A pneumatic cylinder sits on a plate whose leg is fixed to the side of this horizontal bar. Sliding the bar through a clamp block sets the cylinder's reach.

Measure from the leg's front edge, backwards along the bar. The leg is 50 mm long and 12 mm thick, and lies flat on the bar's side. On the bar's centreline it has M6 threads at 7.5 and 29.5 mm, and 8 mm H7 dowel holes at 18.5 and 40.5 mm. The dowels are 24 mm long, m6.

The block is 52 mm long and its channel takes 20 mm square bar. It must grip over its full length through at least 110 mm of travel, and the leg cannot enter it.

The worst load is a 1 kN knock along the bar, on a line 69 mm above its axis and 61.5 mm to the side. Expect damp wiping, and 2,000 bars a year.

Counting backwards, the bar needs 50 mm for the leg, the travel, and 52 mm for the block. I allow 129.5 mm of travel and let the bar stand 3.5 mm ahead of the leg, which makes 235 mm.

It is 20 mm square stainless 304, sawn, with its ends faced and their corners turned off, and passivated. The knock bends it both ways at once: 1,000 × (69 + 61.5) / 1,333 = 98 MPa at a corner, and about 120 MPa beside the rear dowel hole, where 304 bears some 200.

The dowels carry the turning load, 69 N·m / 22 mm = 3.1 kN each, or 3.2 kN with the push along the bar, so the bolts only have to keep the leg on the bar. The dowel seats are blind, reamed to 7.98 mm for 13 mm of depth. The pins press in, stay with the bar when the plate comes off, and cannot be driven through. Two 6.6 mm cross holes let M6 bolts pass from the far side into the leg.

CAD program (build123d, mm):

```python
"""Carrier bar. z runs forwards from its rear end, and the leg lies on its +x side with its front edge at z = 231.5.

CARRIER_Y, BAR_BOLT_YS and BAR_PIN_YS count forwards from a point 114 ahead of the rear end; the leg's front edge is at 117.5 there.
"""

import math
from build123d import *

CLEAR = {3: 3.4, 4: 4.3, 5: 5.5, 6: 6.6}  # ISO 273 clearance holes, M4 of the fine series
DRILL_ANGLE = 140
LEAD = 0.3  # lead-in of seats and spigots
BAR = 20
BAR_R = 1
BAR_FACE_D = 20.5
CARRIER_L = 235
CARRIER_Y = -114
BAR_BOLT_YS = (88, 110)
BAR_PIN_YS = (77, 99)
BAR_PIN_SEAT_D = 7.98
BAR_PIN_DRILL_D, BAR_PIN_REAM, BAR_PIN_DRILL = 7.8, 13, 14  # their blind holes in the bar


def turned(profile):
    """Revolves a half section, given as (diameter, z), about z."""
    with BuildPart() as body:
        with BuildSketch(Plane.XZ):
            Polygon(*[(d / 2, z) for d, z in profile], align=None)
        revolve(axis=Axis.Z)
    return body.part


def point_of(d):
    """Height of a drill's point."""
    return d / 2 / math.tan(math.radians(DRILL_ANGLE / 2))


def cut(tool, *places):
    """Takes the tool's shape out of the part being built, at each place."""
    with Locations(*places):
        add(tool, mode=Mode.SUBTRACT)


def facing(normal, *points):
    return [Plane(origin=p, z_dir=normal) for p in points]


def square_bar(length):
    """Square bar along z, both ends faced and their corners turned off at 45 degrees."""
    ends = turned([(0, 0), (BAR_FACE_D, 0), (BAR_FACE_D + BAR, BAR / 2), (BAR_FACE_D + BAR, length - BAR / 2), (BAR_FACE_D, length), (0, length)])
    with BuildPart() as bar:
        with BuildSketch():
            RectangleRounded(BAR, BAR, BAR_R)
        extrude(amount=length)
        add(ends, mode=Mode.INTERSECT)
    return bar.part


blank = square_bar(CARRIER_L)
pin_hole = turned([(0, 0), (BAR_PIN_SEAT_D + 2 * LEAD, 0), (BAR_PIN_SEAT_D, -LEAD), (BAR_PIN_SEAT_D, -BAR_PIN_REAM), (BAR_PIN_DRILL_D, -BAR_PIN_REAM),
                   (BAR_PIN_DRILL_D, -BAR_PIN_DRILL), (0, -BAR_PIN_DRILL - point_of(BAR_PIN_DRILL_D))])
bolts, pins = (facing((1, 0, 0), *[(BAR / 2, 0, y - CARRIER_Y) for y in ys]) for ys in (BAR_BOLT_YS, BAR_PIN_YS))
with BuildPart() as bar:
    add(blank)
    with Locations(*bolts):
        Hole(CLEAR[6] / 2)
    cut(pin_hole, *pins)

result = bar.part
```
